- The rear end of a gripper's drive unit. It closes two motor tubes and houses the board where all leads meet.
- Datum: the axis of a tie rod that pulls this part forward against the tubes with an M4 screw. Positions are across, up, seen from the front.
- Motor tubes: 32 mm outside, 29 mm bore, at (−24, −14) and (24, 14). Each motor lead's plug needs a 16 mm opening.
- A fork above has its underside at +34 and must not be touched.
- Board: 48 × 26 × 1.6 mm with 3 mm corner radii, two M3 screws 40 mm apart, 4 mm from its upper long edge. Leads stand up to 18 mm above its underside; pins stick out below.
- Supply cable: 5.5 mm, from the front, in an M12 × 1.5 gland.
- A switch lead runs between the tubes near (−1, 22); its plug needs a 10 mm hole.
- A flat, gasketed cover closes the rear. A camera's 3 mm lead comes in through it at (−24, −14).
- Rain. 600 a year.

The outline wraps three circles: 17 mm radius round each motor tube and 12 mm round the cable gland. The gland sits in the free corner above the lower tube, at (−19, 19). The top then stays at +31, 3 mm clear of the fork.

The block is 30 mm deep with a 6 mm floor. On the front, two 28.9 mm spigots, 3 mm high, centre the tubes, with 16 mm holes through them for the plugs. The tie screw pulls on the floor between them. Against rain, a soft sealant closes the tube joints, the tie screw's hole and the gland's thread, and a slit rubber grommet, with sealant in its slit, fills the switch lead's hole.

The board lies along the line between the motors, the longest direction available. Its ledge is 5 mm above the floor, which clears the pins and leaves 19 mm for the leads. Five M3 threads round the rim press the cover's gasket.

I mill it from solid 6061-T6: pocket and threads from the rear, then the spigots.

The model, in CadQuery:

```python
"""End block. x runs forward, y across and z up; the tie rod's axis lies at y = 0, z = -47, and the face against the tubes at x = -149."""

import math
import cadquery as cq

PITCH = {2.5: 0.45, 3: 0.5, 4: 0.7, 5: 0.8, 6: 1.0, 8: 1.25}  # metric coarse
CLEAR = {2.5: 2.7, 3: 3.4, 4: 4.5, 5: 5.5, 6: 6.6, 8: 9}  # clearance holes
GLUE = 0.1
MODULE = 1
TEETH = 36
WORM_D = 12
WORM_Y = (MODULE * TEETH + WORM_D) / 2
TURN_Z, GRIP_Z = -61, -33
DRIVES = [(-WORM_Y, TURN_Z), (WORM_Y, GRIP_Z)]  # turn, grip
TIE_AT = (0, (TURN_Z + GRIP_Z) / 2)
CYLINDER_D, CYLINDER_WALL, CYLINDER_SPIGOT, END_X, END_L, END_FLOOR, END_R = 32, 1.5, 3, -149, 30, 6, 17
GLAND_AT = (-19, -28)
LIMIT_GROMMET_AT = (-1, -25.5)
GROMMET_HOLE = 10
LEAD_HOLE = 16
END_SCREWS = [(34, -25), (-9.5, -19.5), (-30, -39), (-31, -72), (0, -62.5)]
HEAD_BOARD = (48, 26, 1.6)
HEAD_BOARD_OFF = 4
HEAD_BOARD_UP = 5
HEAD_BOARD_HOLES = [(-20, 9), (20, 9)]


def across(x):
    """The plane across the tie rod at x, drawn in y and z."""
    return cq.Workplane("YZ", origin=(x, 0, 0))


def outline(x, *eyes):
    """A closed outline across x, wrapped anticlockwise round circles: (y, z, radius)."""
    sides = [
        math.atan2(bz - az, by - ay) + math.asin((ra - rb) / math.hypot(by - ay, bz - az)) - math.pi / 2
        for (ay, az, ra), (by, bz, rb) in zip(eyes, eyes[1:] + eyes[:1])
    ]

    def on(eye, angle):
        y, z, r = eye
        return y + r * math.cos(angle), z + r * math.sin(angle)

    wire = across(x).moveTo(*on(eyes[0], sides[-1]))
    for k, eye in enumerate(eyes):
        start, end = sides[k - 1], sides[k]
        if k:
            wire = wire.lineTo(*on(eye, start))
        middle = start + (end - start) % (2 * math.pi) / 2
        wire = wire.threePointArc(on(eye, middle), on(eye, end))
    return wire.close()


def rod(x, spots, d, length):
    """Cylinders running forward from x."""
    return across(x).pushPoints(spots).circle(d / 2).extrude(length)


def tapped(x, spots, m, depth):
    """Blind threads, with their core holes three pitches deeper."""
    return rod(x, spots, m, depth).union(rod(x, spots, m - PITCH[m], depth + 3 * PITCH[m]))


def end_plan(x):
    turn, grip = DRIVES
    return outline(x, (*turn, END_R), (*grip, END_R), (*GLAND_AT, 12))


def board_plane(x):
    """The plane across the end block at x, drawn as the head board is: it lies along the line from the grip motor to the turn motor."""
    along = (0, -2 * WORM_Y, TURN_Z - GRIP_Z)
    line = cq.Plane((x, *TIE_AT), along, (-1, 0, 0))
    return cq.Plane(line.toWorldCoords((0, HEAD_BOARD_OFF)), along, (-1, 0, 0))


def end_room(body, x, depth, ledge):
    """Room for the head board, and a deeper one round its ledge for its pins and the five leads."""
    w, h, r = HEAD_BOARD[0] / 2 + 1, HEAD_BOARD[1] / 2 + 1, 4.5
    for a, b, c, down in ((w, -h, h, depth - ledge), (w - 9, 4 - h, h, depth)):
        room = (
            cq.Workplane(board_plane(x))
            .center(0, (b + c) / 2)
            .rect(2 * a, c - b)
            .extrude(-down)
            .edges("|X")
            .fillet(r)
        )
        body = body.cut(room)
    for a, b, r in ((*DRIVES, 7), (GLAND_AT, TIE_AT, 8)):
        body = body.cut(outline(x, (*a, r), (*b, r)).extrude(depth))
    return body.cut(rod(x, DRIVES, LEAD_HOLE + 2, depth)).cut(rod(x, [LIMIT_GROMMET_AT], GROMMET_HOLE + 4, depth))


rear = END_X - END_L
ledge_x = END_X - END_FLOOR - HEAD_BOARD_UP
board_spots = [board_plane(ledge_x).toWorldCoords(spot).toTuple()[1:] for spot in HEAD_BOARD_HOLES]

block = end_room(end_plan(rear).extrude(END_L), rear, END_L - END_FLOOR, HEAD_BOARD_UP)
result = (
    block.union(rod(END_X, DRIVES, CYLINDER_D - 2 * CYLINDER_WALL - GLUE, CYLINDER_SPIGOT))
    .cut(rod(rear, DRIVES, LEAD_HOLE, END_L + CYLINDER_SPIGOT))
    .cut(rod(rear, [GLAND_AT], 12, END_L))
    .cut(rod(rear, [TIE_AT], CLEAR[4], END_L))
    .cut(rod(rear, [LIMIT_GROMMET_AT], GROMMET_HOLE, END_L))
    .cut(tapped(rear, END_SCREWS, 3, 7))
    .cut(tapped(ledge_x, board_spots, 3, 6))
)
```
